A pole-mounted window brush has two joints that the user clamps by hand, often with wet gloves. The same knob should serve both.

- Each joint has a fixed M6 bolt. Its tip stands 10.5 mm beyond the clamped face on one joint and 12 mm on the other; the tips should not be exposed to the hand.
- The face to bear on is 16 mm across.
- Room: 37 mm across, and 23 mm high before a hose fitting is in the way.
- Hand torque of 1.5 N m, giving about 1,250 N of bolt pull, over and over.
- Outdoors, always wet.
- 12,000 a year.

Threads in plastic would wear under repeated 1,250 N pulls, so the knob is PA6-GF30 moulded round a stainless M6 nut.

At 35 mm across it nearly fills the room. Four lobes, 8 mm wide, give wet gloves something to push: 1.5 N m takes 1.5 / 0.027 = 56 N on each of two opposite lobes, pushed at the outer ends of their flat sides, 27 mm apart. A 16 mm hub, 3 mm high, bears on the joint and lifts the lobes off it. The pull spreads over about 160 mm², or 8 MPa.

The nut sits 2.5 mm above the bearing face, with 2 mm of plastic over it, so it is held both ways. The knob is 14 mm high, and the longer bolt tip ends 2 mm below its top, in a round recess. Each lobe is cored from the top to keep the walls even. The mould parts under the lobes.

CAD program (OpenSCAD, mm):

```openscad
// Knob.

$fn = 96;

DRAFT = 1;
KNOB_D = 35;
KNOB_H = 14;
LOBES = 4;
LOBE_D = 8;
HUB_D = 16;
HUB_H = 3;
BOLT_HOLE = 6.3;
HEX_AF = 10;
NUT_H = 5.2;
NUT_Z = 2.5;

TOP_INSET = 0.25;  // draft of the lobes over their full height
TOP_R = 0.8;       // rounding of the top edge
TOP_STEPS = 8;
eps = 0.01;

reach = (KNOB_D - LOBE_D) / 2;

function turned(x, y, a) = [x * cos(a) - y * sin(a), x * sin(a) + y * cos(a)];

// Outline of the crossed lobes at height z, with rounded inner corners.
function star(z, inset) =
    let (
        w = LOBE_D / 2 - inset,
        c = LOBE_D / 2 + 8,  // centre of the inner corner arcs, in x and y
        r = 8 + inset,
        step = 360 / $fn,
        outline = [
            for (k = [0 : LOBES - 1])
                let (a = k * 360 / LOBES)
                each concat(
                    [for (i = [0 : $fn / 2])
                        let (t = -90 + i * step)
                        turned(reach + w * cos(t), w * sin(t), a)],
                    [for (i = [0 : $fn / 4])
                        let (t = 270 - i * step)
                        turned(c + r * cos(t), c + r * sin(t), a)]
                )
        ]
    )
    [for (p = outline) [p[0], p[1], z]];

// Drafted lobes with a rounded top edge, skinned over a stack of outlines.
module lobes() {
    slope = TOP_INSET / (KNOB_H - HUB_H);
    lean = atan(slope);
    // centre of the rounding, as height and inset
    zc = KNOB_H - TOP_R;
    ic = slope * (zc - HUB_H) + TOP_R / cos(lean);

    sections = concat(
        [star(HUB_H, 0)],
        [for (i = [0 : TOP_STEPS])
            let (a = lean + (90 - lean) * i / TOP_STEPS)
            star(zc + TOP_R * sin(a), ic - TOP_R * cos(a))]
    );
    n = len(sections[0]);
    last = len(sections) - 1;

    polyhedron(
        points = [for (s = sections) each s],
        faces = concat(
            [[for (i = [0 : n - 1]) i]],
            [[for (i = [0 : n - 1]) last * n + n - 1 - i]],
            [for (s = [0 : last - 1], i = [0 : n - 1])
                let (p = s * n + i, q = s * n + (i + 1) % n)
                each [[p, p + n, q + n], [p, q + n, q]]]
        ),
        convexity = 6
    );
}

module hub() {
    cylinder(h = HUB_H + eps, r1 = HUB_D / 2 - 0.2,
             r2 = HUB_D / 2 + 0.2 * eps / HUB_H);
}

// Round pit of radius r at the top face, narrowing towards its floor.
module pit(r, floor_z) {
    depth = KNOB_H - floor_z;
    translate([0, 0, floor_z])
        cylinder(h = depth + eps, r1 = r - depth * tan(DRAFT),
                 r2 = r + eps * tan(DRAFT));
}

module pockets() {
    for (k = [0 : LOBES - 1])
        rotate(k * 360 / LOBES)
            hull()
                for (side = [-1, 1])
                    translate([reach - 1.5 + side * (6.5 - 3.5) / 2, 0, 0])
                        pit(3.5 / 2, HUB_H + 2.5);
}

module recess() {
    pit(HEX_AF / 2 + 0.5, NUT_Z + NUT_H + 2);
}

// the moulded-in nut
module nut() {
    translate([0, 0, NUT_Z])
        cylinder(h = NUT_H, d = HEX_AF / cos(30), $fn = 6);
}

module bolt() {
    translate([0, 0, -eps])
        cylinder(h = KNOB_H + 2 * eps, d = BOLT_HOLE);
}

difference() {
    union() {
        hub();
        lobes();
    }
    pockets();
    recess();
    nut();
    bolt();
}
```
